This rail lets a crew slide a camera lengthwise to balance it, then clamp it. Datum: midway along the base that it slides in, on the rail's centre line, x forward, y across, z from the base's floor.

- Base: 96 mm long, with 60 degree dovetail jaws, 12 mm high, for a foot 68 mm wide. One jaw is a brass clamping strip.
- Travel: 25 mm forward, 75 mm back, ended by a fixed 6 mm pin at x = 0, y = 24 that stands 4 mm high.
- On top: a camera plate, 60 mm wide, from x = -122 to 238, with six M4 threads in its underside, at x = -112, 30 and 145, y = -10 and 10. Its two slots for 3/8-16 camera screws, from x = -90 to -52 and from -32 to 6, are reached from below.
- Beside the plate: a sprung stop, M10 x 1, at (238, -35.5), and an M6 stop screw at (-126, -36).
- A 19 kg camera, 560 N at 3 g.
- The front end swings past other parts when the camera tilts.
- Grit and rain; one per head, 25 heads a year.

Sliding under a clamp in grit wears soft aluminium, so the rail is 7075, hard anodised, and milled from bar.

It is 380 mm long, to carry the whole camera plate and both stops. The dovetail is 16 mm high in 12 mm jaws, which keeps the 86 mm wide top flange 4 mm clear of them. The flange is 4 mm thick and gives the two stops their threads beside the plate.

The travel is set by a slot in the underside: 106 mm long for a 6 mm pin gives 100 mm, and 5 mm of depth clears the pin's top.

Six M4 screws hold the camera plate from below, with heads sunk 10 mm deep so that they pass over the base. Three windows, 36 mm wide, save weight, and the rear one lets the camera screws in from below. The nose tapers underneath, which takes away the corner that would swing widest.

The part in CadQuery (millimetres):

```python
"""Rail. y = 0 is its middle, and z = -82 is the base's floor. The nose tapers underneath."""

import math
import cadquery as cq

DOWN = (0, 0, -1)
CLEAR = {3: 3.4, 4: 4.5, 5: 5.5, 6: 6.6, 10: 10.5}
BEAM_Z = (-112, -82)
RAIL_X = (-132, 248)
RAIL_W = 86
RAIL_FLANGE = 4
RAIL_TOP = -62
RAIL_FOOT_W = 68
RAIL_TAPER_X = 157
DOVETAIL = 60
DOVETAIL_RUN = 1 / math.tan(math.radians(DOVETAIL))
RAIL_WINDOWS, RAIL_WINDOW_W = [(-104, 22), (38, 137), (153, 226)], 36
RAIL_SCREWS = [(x, y) for x in (-112, 30, 145) for y in (-10, 10)]
RAIL_RANGE, RAIL_STOP_Y, RAIL_STOP_D = [-75, 25], 24, 6  # the stop keeps the rail in its jaws, and its nose clear of the parts that it swings past
CATCH = (238, -35.5)
CATCH_D = 10
END_STOP, END_STOP_D = (-126, -36), 6


def centred(size, r, x, y, low, high):
    """A block from low to high in z, centred on (x, y), with its upright edges rounded."""
    return (
        cq.Workplane("XY", origin=(x, y, low))
        .rect(*size)
        .extrude(high - low)
        .edges("|Z")
        .fillet(r)
    )


RAIL_UNDER = RAIL_TOP - RAIL_FLANGE
RAIL_LENGTH = RAIL_X[1] - RAIL_X[0]

foot, neck = RAIL_FOOT_W / 2, RAIL_FOOT_W / 2 - (RAIL_UNDER - BEAM_Z[1]) * DOVETAIL_RUN
part = (
    cq.Workplane("YZ", origin=(RAIL_X[0], 0, 0))
    .polyline([(-foot, BEAM_Z[1]), (foot, BEAM_Z[1]), (neck, RAIL_UNDER), (-neck, RAIL_UNDER)])
    .close()
    .extrude(RAIL_LENGTH)
)
taper = (
    cq.Workplane("XZ")
    .polyline([(RAIL_TAPER_X, BEAM_Z[1]), (RAIL_X[1], BEAM_Z[1]), (RAIL_X[1], RAIL_UNDER - 2)])
    .close()
    .extrude(RAIL_W, both=True)
)
part = part.cut(taper)
part = part.union(centred((RAIL_LENGTH, RAIL_W), 2, sum(RAIL_X) / 2, 0, RAIL_UNDER, RAIL_TOP))

for x0, x1 in RAIL_WINDOWS:
    part = part.cut(centred((x1 - x0, RAIL_WINDOW_W), 6.5, (x0 + x1) / 2, 0, BEAM_Z[1], RAIL_TOP))

stop_size = (RAIL_RANGE[1] - RAIL_RANGE[0] + RAIL_STOP_D, RAIL_STOP_D + 1)
part = part.cut(centred(stop_size, 3.1, -sum(RAIL_RANGE) / 2, RAIL_STOP_Y, BEAM_Z[1], BEAM_Z[1] + 5))

underside = cq.Workplane(cq.Plane(origin=(0, 0, BEAM_Z[1]), xDir=(1, 0, 0), normal=DOWN))
part = part.copyWorkplane(underside).pushPoints([(x, -y) for x, y in RAIL_SCREWS]).cboreHole(CLEAR[4], 8, 10)

for d, place in ((END_STOP_D, END_STOP), (CATCH_D, CATCH)):
    part = part.cut(cq.Workplane("XY", origin=(*place, RAIL_UNDER)).circle(d / 2).extrude(RAIL_FLANGE))

result = part
```
